- Job: the right side wall of a small walking robot. It carries a gearmotor inside and a crank gear and four legs outside.
- Datum: midway between the leg pivots; y forward, z up, in mm.
- Leg pivots: M4 screws at (±32.3, 0).
- Crank axle: a bush with a 4.95 spigot, 2.6 long, at (0, 6.63).
- Gearmotor: 7.2 boss at (29.2, 25.95), 4 mm peg at (17.9, 25.95), M3 screw at (8.6, 34.7).
- Boss and spigot centres set a gear mesh at 35 mm.
- Ties to the other wall: M4 at (-20, 40) and (41.5, 40).
- Tray: 2.2 mm screws at (31.5, 10.5) and (47, 10.5).
- A 54 mm gear turns about the crank axle, 2 mm off the outer face.
- Load: 25 N pressed down by hand, with no lasting damage. Indoor use.
- 100 a year.

The plate must hold two gear centres true and spring back from a hand's push. I cut it by laser from 3 mm acetal, which bends where acrylic would crack.

The 7.3 mm boss hole and the 5 mm spigot hole are reamed in one jig, because they set the 35 mm mesh. The peg has 0.2 mm of play, so it only stops the motor turning.

The motor screw sits 29.4 mm from the crank axis, so its 5.6 mm head reaches under the 27 mm gear radius. A pan head 2.4 mm high would foul the gear in a 2 mm gap, so the hole is countersunk to 6.7 mm and the head lies below the face.

The lower edge is hollowed between the pivots. It leaves about 1.8 mm of sheet under the spigot hole, the thinnest wall at any hole. The upper front corner carries two small horns.

The model, in CadQuery:

```python
"""Right plate, drawn flat from the brief's datum: x here is the brief's y (forward), y is its z (up), and z runs outward from the inner face."""

import math
import cadquery as cq

SHEET = 3                           # extruded, and sold +-0.15
M3_HOLE, M4_HOLE = 3.2, 4.2
UNIT = 0.85
HIP_Y = 38 * UNIT
CRANK_Z = 7.8 * UNIT
CRANK_AT = (0, CRANK_Z)
MODULE = 2
PINION_TEETH = 10
GEAR_TEETH = 25
MESH_ANGLE = 33.5                   # from the crank up to the motor shaft
CENTRES = MODULE * (PINION_TEETH + GEAR_TEETH) / 2
SPIGOT_HOLE = 5
LEAD_IN = 0.3
TIES = [(-20, 40), (41.5, 40)]
BROW = [(10, 44.3), (28, 54.2), (52, 53)]
HORNS = [(52, 53), (53.2, 57), (54.8, 56.6), (54.6, 51), (59.5, 55.8), (60.8, 54.9), (58.3, 50)]
CONTOUR = [(58.3, 50, 0), (66.5, 27, 38), (51, 1.5, 40), (37, -7.3, 11), (0, 7, 64), (-35.5, -7, 6.5), (-41.5, 8, 12), (-23, 47.7, 14), (-8, 45.2, 0)]   # y, z, radius
BACK = [(-8, 45.2), (-7, 44.3), (10, 44.3)]
MOUNT_Y = 20.6
MOUNT_PITCH = 17.5
BOSS_HOLE = 7.3
PEG_D = 4
FINE_MODULE = 0.5
STAGES = [(8, 24), (9, 36), (17, 28), (13, 32)]           # pinion and wheel, from the rotor on
PIN_Y = FINE_MODULE * sum(STAGES[1]) / 2
CHEEK_HOLES = [(31.5, 10.5), (47, 10.5)]
TAPPING_HOLE = 2.4
SUNK_D, SUNK_H, SUNK_BELOW = 5.6, 1.65, 0.2               # DIN 965 M3 head, and how far it lies under the face
SINK_D = SUNK_D + 2 * (SUNK_H - (SUNK_D - 3) / 2 + SUNK_BELOW)


def polar(centre, radius, angle):
    return (centre[0] + radius * math.cos(math.radians(angle)), centre[1] + radius * math.sin(math.radians(angle)))


def rounded_corner(before, corner, after, radius):
    """Start, middle and end of the arc that rounds a corner."""
    corner = cq.Vector(*corner)
    u = (cq.Vector(*before) - corner).normalized()
    v = (cq.Vector(*after) - corner).normalized()
    half = u.getAngle(v) / 2
    setback = radius / math.tan(half)
    middle = corner + (u + v).normalized() * (radius / math.sin(half) - radius)
    return [(p.x, p.y) for p in (corner + u * setback, middle, corner + v * setback)]


HIPS = {way: (way * HIP_Y, 0) for way in (-1, 1)}
SHAFT_AT = polar(CRANK_AT, CENTRES, MESH_ANGLE)
MOUNT_AT = (SHAFT_AT[0] - MOUNT_Y, SHAFT_AT[1] + MOUNT_PITCH / 2)  # the gearbox's other hole lies behind the gear, and stays empty

outline = cq.Workplane("XY").moveTo(*BROW[0]).threePointArc(*BROW[1:])
for point in HORNS[1:]:
    outline = outline.lineTo(*point)
for before, corner, after in zip(CONTOUR, CONTOUR[1:], CONTOUR[2:]):
    start, middle, end = rounded_corner(before[:2], corner[:2], after[:2], corner[2])
    outline = outline.lineTo(*start).threePointArc(middle, end)
for point in BACK[:-1]:
    outline = outline.lineTo(*point)

plate = (
    outline.close()
    .extrude(SHEET)
    .faces(">Z")
    .workplane(origin=(0, 0, SHEET))
    .pushPoints([*HIPS.values(), *TIES])
    .hole(M4_HOLE)
    .pushPoints([SHAFT_AT])  # pilot for the gearbox's boss, reamed in one jig with the axle's
    .hole(BOSS_HOLE)
    .pushPoints([(SHAFT_AT[0] - PIN_Y, SHAFT_AT[1])])  # takes its peg
    .hole(PEG_D + 0.2)
    .pushPoints(CHEEK_HOLES)  # for the tray
    .hole(TAPPING_HOLE)
    .pushPoints([CRANK_AT])  # pilot for the axle bush
    .cskHole(SPIGOT_HOLE, SPIGOT_HOLE + 2 * LEAD_IN, 90)
    .pushPoints([MOUNT_AT])
    .cskHole(M3_HOLE, SINK_D, 90)
)

result = plate
```
